- Backbone and earthed case of a vertical rack power strip. Heights run from the strip's lower end, depths from its front, widths from its centreline.
- Caps 5 mm thick, 62 x 44.4 mm with 3 mm corners, close both ends, so the housing spans 5 to 1,501. Four 2.9 mm tapping screws hold each, at ±26.7, 6.8 and 37.6 deep.
- Modules slide in lengthwise: faces 43.2 wide, tongues 1.8 thick at 1.8 to 3.6 deep, reaching ±27.
- Other inner parts: at most 47 wide, ending 42.6 deep.
- Press-in hardware in the back needs holes of 5.4 at 18, 286.3 and 1,219.7; 4 at 1,433; and 4.2 at 1,456, ±11.
- The strip hangs at 286.3 and 1,219.7 with 120 N in all. Plugs pull forward with up to 60 N.
- At most 1.6 kg. Indoor air, -5 to 45 °C.
- 20,000 a year.

One constant section has to guide the modules and anchor both caps, so I extrude it in aluminium 6063-T6, saw it, drill it in a jig and powder coat it with the earth points masked. With walls of 1.5 mm it weighs 1.4 kg.

The front opens 44 mm, which gives the faces 0.4 mm a side. Behind each lip a groove of 2.4 mm gives the tongues 0.3 mm on either face, and the lip covers 5 mm of tongue. Four blocks carry screw ports of 2.3 mm. Each port opens over 60 degrees toward the middle, so the die has no closed hollows, and the screw still cuts into most of the bore. The blocks stand 47.6 mm apart, clear of the 47 mm parts.

A 60 N pull midway between the hanging points bends it by 60 x 933³ / (48 x 70,000 x 90,000), about 0.2 mm.

The part in FreeCAD (millimetres):

```python
"""Housing."""

import FreeCAD as App
import Part
from FreeCAD import Vector

LENGTH, WIDTH, DEPTH, CORNER = 1506, 62, 44.4, 3
OPENING = 44
SKIN = 1.5
TRACK, TRACK_X = 2.4, 23.8  # groove behind each lip
PORT_X, PORT_D, PORT_BLOCK = 26.7, 2.3, 5.8  # screw ports
PORT_Y = DEPTH / 2 - SKIN - TRACK - PORT_BLOCK / 2
PORTS = [(sx * PORT_X, DEPTH / 2 + sy * PORT_Y) for sx in (-1, 1) for sy in (-1, 1)]
PEG_PITCH = 3 * 311.15  # the rack's keyholes for tool-less mounting are 7 U apart
PEG_Z = [(LENGTH + PEG_PITCH) / 2, (LENGTH - PEG_PITCH) / 2]
BOND_Z = 18  # outside earth screw
STUD_Z, TERMINAL_Z = LENGTH - 73, LENGTH - 50  # earth stud and terminal block, their flush heads under the rating label
NUT_HOLE, STUD_HOLE, STANDOFF_HOLE = 5.4, 4, 4.2  # for M4 clinch nuts and stud and M3 clinch standoffs
CAP = 5
TERMINAL_PITCH = 11
STANDOFF_X = (-TERMINAL_PITCH, TERMINAL_PITCH)


def housing_profile():
    length = LENGTH - 2 * CAP

    def bar(x, y, width, depth):
        corner = Vector(x - width / 2, y - depth / 2, CAP)
        return Part.makeBox(width, depth, length, corner)

    def long_edges(shape):
        return [e for e in shape.Edges if abs(e.Length - length) < 1e-4]

    outside = bar(0, DEPTH / 2, WIDTH, DEPTH)
    outside = outside.makeFillet(CORNER, long_edges(outside))
    inside = bar(0, DEPTH / 2, WIDTH - 2 * SKIN, DEPTH - 2 * SKIN)
    inside = inside.makeFillet(0.8, long_edges(inside))
    opening = bar(0, 0, OPENING, 4 * SKIN)
    block_w = WIDTH / 2 - SKIN / 2 - TRACK_X
    blocks = [
        bar(sx * (TRACK_X + block_w / 2), DEPTH / 2 + sy * PORT_Y, block_w, PORT_BLOCK)
        for sx in (-1, 1)
        for sy in (-1, 1)
    ]

    profile = outside.cut(inside).cut(opening).multiFuse(blocks)
    for x, y in PORTS:  # each port opens over 60 degrees toward the middle
        port = Part.makeCylinder(PORT_D / 2, length, Vector(x, y, CAP))
        mouth_x = x - 4 if x > 0 else x + 4
        tip = Vector(x, y, CAP)
        outline = Part.makePolygon(
            [tip, Vector(mouth_x, y - 2.3, CAP), Vector(mouth_x, y + 2.3, CAP), tip]
        )
        mouth = Part.Face(outline).extrude(Vector(0, 0, length))
        profile = profile.cut(port).cut(mouth)
    profile = profile.removeSplitter()

    return profile.makeFillet(
        0.4,
        [e for e in long_edges(profile) if abs(e.CenterOfMass.x) < TRACK_X + 0.1],
    )


def back_hole(x, z, diameter):
    return Part.makeCylinder(
        diameter / 2, 2 * SKIN, Vector(x, DEPTH, z), Vector(0, -1, 0)
    )


holes = [back_hole(0, z, NUT_HOLE) for z in (*PEG_Z, BOND_Z)]
holes.append(back_hole(0, STUD_Z, STUD_HOLE))
holes += [back_hole(x, TERMINAL_Z, STANDOFF_HOLE) for x in STANDOFF_X]

result = housing_profile()
for hole in holes:
    result = result.cut(hole)

Part.show(result)
```
